People stop, start and charge a small mobile robot at one place on its side. This part holds those controls; 5 a year.

1. Datum: x = 0 on the centre line of the front post, z = 0 at the top edge of the panel below.
2. It rests on that post, on a second one centred at x = 179, and on a rail centred at z = 88. All are 20 mm wide with slots for M5 nuts. The next panel begins at x = 191.
3. It carries a stop button (30 mm head), a start button (18 mm), a main switch (21 mm) and two fuse holders (20 mm). All have M16 bushes, 10 mm long, and 4 mm nuts, 19 mm across flats. It also carries a charge socket with an 8 mm bush.
4. The stop button may be struck with 100 N.
5. A hand must find the stop without touching the start.

The blow on the stop button sets the material. Taken as a beam 94 mm high over the 179 mm between the posts, the plate sees 100 x 179 / 4 = 4,475 N mm. Less the button's hole, a 3 mm sheet has a section modulus of 117 mm³, so the stress is 38 MPa. That is easy for 5052-H32, but too much for acrylic with a hole in it. The 10 mm bushes still have 7 mm left for their 4 mm nuts.

The plate is laser-cut, 198 x 94 mm. The stop sits near the middle, at x = 100, z = 55. The start is 43 mm away, which leaves 19 mm between their heads. The main switch is at x = 147, and the fuses and charge socket lie in a row below. The bush holes are 16.3 mm and 8.3 mm. Four 5.5 mm holes meet the slots, one on each post and two on the rail.

The part in FreeCAD (millimetres):

```python
"""Switch plate, drawn flat. The front post's centre line is x = -65 here; y is the height, with the top edge of the panel below at y = 242; z = 0 is the outer face."""

import FreeCAD as App
import Part
from FreeCAD import Vector

SHEET = 3  # the plate's thickness
CLEAR = {3: 3.4, 4: 4.5, 5: 5.5}  # clearance holes, by thread
BAR = 20
HIGH_Z = 340
STEP_X, DIVIDER_X = -65, 114
SWITCH_PLATE, SWITCH_PLATE_SCREWS = (-74, 124, 244, 338), [(x, 256) for x in (STEP_X, DIVIDER_X)] + [(x, HIGH_Z - BAR / 2) for x in (-10, 80)]
CONTROLS = {"Stop button": (35, 297), "Start button": (-8, 297), "Main switch": (82, 297), "Fuse holder": (82, 260), "Charge fuse holder": (50, 260)}
PANEL_BUSH, JACK_BUSH, JACK_AT = 16, 8, (12, 260)


def sized(points, d):
    return [(x, y, d) for x, y in points]


def plate(span, holes=(), thickness=SHEET, corner=1.5):
    """A flat plate on z = 0: a rectangle (x0, x1, y0, y1) with round holes (x, y, d)."""
    x0, x1, y0, y1 = span
    part = Part.makeBox(x1 - x0, y1 - y0, thickness, Vector(x0, y0, 0))
    upright = [e for e in part.Edges if e.BoundBox.ZLength > thickness / 2]
    part = part.makeFillet(corner, upright)
    for x, y, d in holes:
        part = part.cut(Part.makeCylinder(d / 2, thickness + 2, Vector(x, y, -1)))
    return part


span = SWITCH_PLATE
screws = SWITCH_PLATE_SCREWS
others = sized(CONTROLS.values(), PANEL_BUSH + 0.3) + [(*JACK_AT, JACK_BUSH + 0.3)]

result = plate(span, sized(screws, CLEAR[5]) + others)
Part.show(result)
```
